An operator runs a packaging cell from a shallow box on its front. Design the box's front and two upright sides. Datum: the front's centre; x away from the cell's middle, z up.
- Separate plates close the top, bottom and back; the back is 460 wide and 545 high.
- Large screen at (−21.5, 106.5): its body, 269 × 218, passes through the front; four M4 screws from behind on 289 × 190.
- Small screen at (26.5, −137.5): body 174 × 146, screws on 194 × 118.
- Five 22 mm controls at x = −161.5, z = −54.5, −94.5, −134.5, −174.5 and −216.5.
- Screens and controls reach up to 52 mm in. Screw bosses stand 20 mm forward from the back, and 8 mm cables must bend between.
- Depth up to 130 mm.
- Wet wiping, bare hands. 12 a year.

One sheet folded into a channel makes the front and both sides without a seam where the operator's hands and the cloth go. It is 1.9 mm stainless, laser-cut with all its openings and folded twice, 460 wide and 545 long.

The sides are 115.2 mm deep. Behind the 52 mm of screens and controls, and in front of the 20 mm bosses, that leaves about 43 mm for cables to bend.

The screens' openings are 271 × 220 and 176 × 148 mm, 1 mm larger than the bodies on each side, so the bezels cover the cut edges. Each has four 4.5 mm holes for its M4 screws, which go in from behind and leave the face plain. Five 22.3 mm holes take the controls in a column on the side nearest the cell's middle. Top and bottom are left open for the end plates, which are welded in.

Bare hands and the cloth meet the outer cut edges at the box's top, bottom and back. Left square from the laser, these could cut a hand and catch the cloth, so they are broken by 0.3 mm, with a file once the end plates are in.

The model, in build123d:

```python
"""Right console. x points up and y away from the cell's middle."""

from build123d import *

SHEET = 1.9
PLATE = 4.76
EDGE_BREAK = 0.3  # on cut edges that a hand meets, filed once the end plates are in
CONSOLE_W, CONSOLE_H, CONSOLE_D, CONSOLE_Z, CONSOLE_GAP = 460, 545, 120, 1452, 1.5
BIG_SCREEN, SMALL_SCREEN = (305, 240, 20), (210, 168, 9)
BIG_SCREEN_AT, SMALL_SCREEN_AT = (210, 1831), (258, 1587)
BUTTON_X, BUTTONS_Z, STOP_Z, BUTTON_HOLE = 70, (1670, 1630, 1590, 1550), 1508, 22.3
LOW = (Align.CENTER, Align.CENTER, Align.MIN)
UP = (0, 0, 1)


def corners(x, y):
    return [(-x, -y), (x, -y), (x, y), (-x, y)]


def bore(at, along, d, depth):
    """A round hole that starts at a point of the piece being built."""
    with Locations(Plane(at, z_dir=along)):
        Cylinder(d / 2, depth, align=LOW, mode=Mode.SUBTRACT)


def holes(points, d, depth, z=0):
    for x, y in points:
        bore((x, y, z), UP, d, depth)


def outline(points, radii=()):
    """A polygon with some corners rounded: radii are pairs of corner number and radius."""
    with BuildSketch() as sketch:
        Polygon(*points, align=None)
        for k, radius in radii:
            fillet(sketch.vertices().sort_by_distance((*points[k], 0))[0], radius)
    return sketch.sketch


def bent(path, t, r):
    """The section of a folded sheet: path is its outer face, and the metal lies to the left."""
    ways = [(Vector(*b) - Vector(*a)).normalized() for a, b in zip(path, path[1:])]
    normals = [Vector(-w.Y, w.X) for w in ways]
    shifts = [normals[0], *((a + b) / (1 + a.dot(b)) for a, b in zip(normals, normals[1:])), normals[-1]]
    inner = [(x + s.X * t, y + s.Y * t) for (x, y), s in zip(path, shifts)]
    bends = [(k, a.cross(b).Z > 0) for k, (a, b) in enumerate(zip(ways, ways[1:]), 1)]
    return outline([*path, *inner[::-1]], [(k, r + t if left else r) for k, left in bends] + [(-1 - k, r if left else r + t) for k, left in bends])


def channel(width, leg, t):
    return Plane.YZ * bent([(-width / 2, leg), (-width / 2, 0), (width / 2, 0), (width / 2, leg)], t, t)


CONSOLE_MID = (CONSOLE_GAP + CONSOLE_W / 2, CONSOLE_Z + CONSOLE_H / 2)


def screen_cutout(size):
    return (size[0] - 34, size[1] - 20)


def screen_screws(size):
    return corners(size[0] / 2 - 8, size[1] / 2 - 25)


def front(x, z):
    return (z - CONSOLE_MID[1], x - CONSOLE_MID[0])

with BuildPart() as shell:
    extrude(channel(CONSOLE_W, CONSOLE_D - PLATE, SHEET), amount=CONSOLE_H / 2, both=True)
    for size, (x, z) in ((BIG_SCREEN, BIG_SCREEN_AT), (SMALL_SCREEN, SMALL_SCREEN_AT)):
        with BuildSketch():
            with Locations(front(x, z)):
                RectangleRounded(*screen_cutout(size), 2, rotation=90)
        extrude(amount=SHEET, mode=Mode.SUBTRACT)
        holes([front(x + dx, z + dz) for dx, dz in screen_screws(size)], 4.5, SHEET)
    holes([front(BUTTON_X, z) for z in (*BUTTONS_Z, STOP_Z)], BUTTON_HOLE, SHEET)
    # The sides' outer cut edges; at top and bottom the break runs on round the bends and across the front
    chamfer([e for e in shell.edges() if abs(e.center().Y) > CONSOLE_W / 2 - 0.01 and e.center().Z > 3 * SHEET], EDGE_BREAK)

result = shell.part
```
